Wire up to 3.8 mm thick runs through this tube to the blades of a stripping machine, and after each cut the tube tips up by 6.7° so that the wire's tail can pass below. All distances run left from its pivot: a holder 16 mm wide, centred on the pivot, grips it in a 6 mm bore, the lower blade's face is at 84.5 mm, and at about 90 mm hangs a wire loop whose open V passes a rod of 5.6 mm at most. To change the tube, the user slides it 12 mm to the left, through blades and loop; if it jams, the solenoid can load its tip with 22 N; 500 a year, in dry workshops.

The wire should be guided almost to the cut, so the tube reaches 83.5 mm from the pivot and ends 1 mm short of the blade. Tipped by 6.7°, its nose rises 83.5 × sin 6.7° = 9.7 mm.

A bore of 4.5 mm passes the thickest wire with 0.7 mm to spare. The funnel ends only 3 mm behind the pivot. There it drops by just 3 × sin 6.7° = 0.35 mm when the tube tips, so its 5.3 mm mouth stays clear of the wire.

The body is ground to 5.95 mm to slip into the holder. That is too thick for the loop, so the first 10 mm are turned down to 5.2 mm.

A jam bends the tube most where it leaves the holder: 22 × 75.5 / 13.9 mm³ = 120 N/mm², which 304 bears. Drawn stainless tube comes with its bore made, and needs no coating that the wire could wear away.

The part in build123d (millimetres):

```python
"""Guide tube. Along z from its pivot, with left at -z, so the nose ends at z = -83.5; its funnel ends so near to that pivot that it clears the thickest wire when the tube lifts."""

from build123d import *

RUN = 0.05
TUBE_D = 6
TUBE_BORE = 4.5
TUBE_REACH = 83.5
TUBE_TAIL = 3
TUBE_NOSE_D, TUBE_NOSE_L, TUBE_TAPER_L = 5.2, 10, 1.5  # the nose passes the wire loop, so that the tube slides out of its holder
TUBE_MOUTH_D = 5.3


def outline(*corners):
    """A face through the corners (u, v) or (u, v, radius)."""
    points = [c[:2] for c in corners]
    if sum(a[0] * b[1] - a[1] * b[0] for a, b in zip(points, points[1:] + points[:1])) < 0:
        points.reverse()
    with BuildSketch(mode=Mode.PRIVATE) as sketch:
        Polygon(*points, align=None)
        for u, v, radius in (c for c in corners if len(c) == 3 and c[2]):
            fillet(sketch.vertices().sort_by_distance((u, v, 0))[0], radius)
    return sketch.sketch


def half_section(*corners):
    """What a turned piece is revolved from: corners (diameter, z) or (diameter, z, radius)."""
    return Plane.XZ * outline(*[(c[0] / 2, *c[1:]) for c in corners])


d, neck = TUBE_D - RUN, TUBE_NOSE_L - TUBE_REACH
with BuildPart() as part:
    revolve(half_section((TUBE_BORE, -TUBE_REACH), (TUBE_NOSE_D, -TUBE_REACH), (TUBE_NOSE_D, neck), (d, neck + TUBE_TAPER_L), (d, TUBE_TAIL),
                         (TUBE_MOUTH_D, TUBE_TAIL), (TUBE_BORE, 0)))

result = part.part
```
